Inside a robot's welding torch, one part must carry 200 A, the shielding gas and a 4 mm wire liner from the hose to the exchangeable neck. Measured from its rear end, the hose's pin screws in with an M12 × 1 thread over the first 7.5 mm, then has a 9.95 mm spigot to 20 mm with an O-ring at 16 to 18 mm, 7.5 mm inside and 1.5 thick. An insulating body with a 20 mm bore surrounds the first 128 mm, with two M5 set screws at 30 and 40 mm. The neck's plug, 15.98 mm across, enters from the front to 18 mm depth and seats its 22 mm collar at 137 mm. Its O-ring, 13.5 × 1.5, lies 14 to 16 mm behind that seat, and a 3 mm key pin to m6, on the same side as the set screws, stands out 3 mm behind it. An M24 × 1.5 nut pulls the collar on with 3 kN. 1,500 a year.

Current, gas and thread all share one axis, so this is a turned part, drilled from both ends. Brass C360 conducts well enough, cuts cleanly and holds fine threads.

The shank is 19.9 mm, to slide into the insulating body, and two shallow spots take the set screws' points. An 8 mm bore leaves a 2 mm ring for gas round the liner. The thinnest section lies round the plug: 19.9 outside and 16 inside leave 110 mm², or 1.8 A/mm².

Both O-rings must pass something sharp on the way in, a thread or the key's slot. The bore is therefore wider there, 11 mm at the rear and 16.8 at the front, and shallow cones lead down to seats of 10 and 16 mm.

The front thread stands out to 24 mm, so its end face is broad enough for the collar, which passes current and clamping force. A slot, open to the front, clocks the neck. The m6 pin measures 3.002 to 3.008 mm, so a slot of just 3 mm would be 0.002 to 0.008 mm too tight for a neck that is changed by hand. The slot is therefore milled 3.02 to 3.04 mm wide, which leaves the pin 0.012 to 0.038 mm of play.

The model, in CadQuery:

```python
"""Torch core. It lies along Z, with its rear end at z = 190 and its front at z = 327."""

import cadquery as cq

TORCH_CORE, CORE_SHANK, CORE_SCREWS = (190, 327), 20, [(0, 220), (0, 230)]
POWER_PIN, POWER_THREAD = (165, 210), (12, 1)  # the end of the torch hose, screwed home against the core's rear face
TORCH_FRONT = 318
NECK_PLUG_D, NECK_PLUG_ENDS, NECK_KEY = 16, (309, 334), (0, 324)
POWER_LEAD_IN, NECK_LEAD_IN = (202, 203.8), (320, 321.4)  # cones of 15 to 16 degrees lead them into their seats, past the thread and the key's slot

EDGE = 0.3
CORE_THREAD = (24, 1.5)
KEY_SLOT = 3.03  # milled 3.02 to 3.04 wide, so that the neck's 3 m6 key slides in by hand

rear, front = TORCH_CORE
shank_r, thread_r = (CORE_SHANK - 0.1) / 2, CORE_THREAD[0] / 2
power_r, plug_r = POWER_THREAD[0] / 2, NECK_PLUG_D / 2

outside = [
    (shank_r - EDGE, rear),
    (shank_r, rear + EDGE),
    (shank_r, TORCH_FRONT),
    (thread_r - EDGE, TORCH_FRONT),
    (thread_r, TORCH_FRONT + EDGE),
    (thread_r, front - EDGE),
    (thread_r - EDGE, front),
]
bore = [
    (power_r + EDGE, rear),
    (power_r, rear + EDGE),
    (power_r, 199),
    (5.5, 199),
    (5.5, POWER_LEAD_IN[0]),
    (5, POWER_LEAD_IN[1]),
    (5, POWER_PIN[1] + 1),
    (4, POWER_PIN[1] + 1),
    (4, NECK_PLUG_ENDS[0] - 1),
    (plug_r, NECK_PLUG_ENDS[0] - 1),
    (plug_r, NECK_LEAD_IN[0]),
    (8.4, NECK_LEAD_IN[1]),
    (8.4, front - EDGE),
    (8.4 + EDGE, front),
]
core = (
    cq.Workplane("XZ")
    .polyline(outside + bore[::-1])
    .close()
    .revolve(360, (0, 0, 0), (0, 1, 0))
)

# flat-bottomed spots for the core's screws
spots = (
    cq.Workplane("YZ", origin=(-CORE_SHANK / 2, 0, 0))
    .pushPoints(CORE_SCREWS)
    .circle(2.5)
    .extrude(2)
)

# the key's slot, open at the front
slot_start, slot_end = NECK_KEY[1] - 0.5, front + 3
key_slot = (
    cq.Workplane("YZ", origin=(-7, 0, 0))
    .center(0, (slot_start + slot_end) / 2)
    .slot2D(slot_end - slot_start + KEY_SLOT, KEY_SLOT, 90)
    .extrude(-6)
)

result = core.cut(spots).cut(key_slot)
```
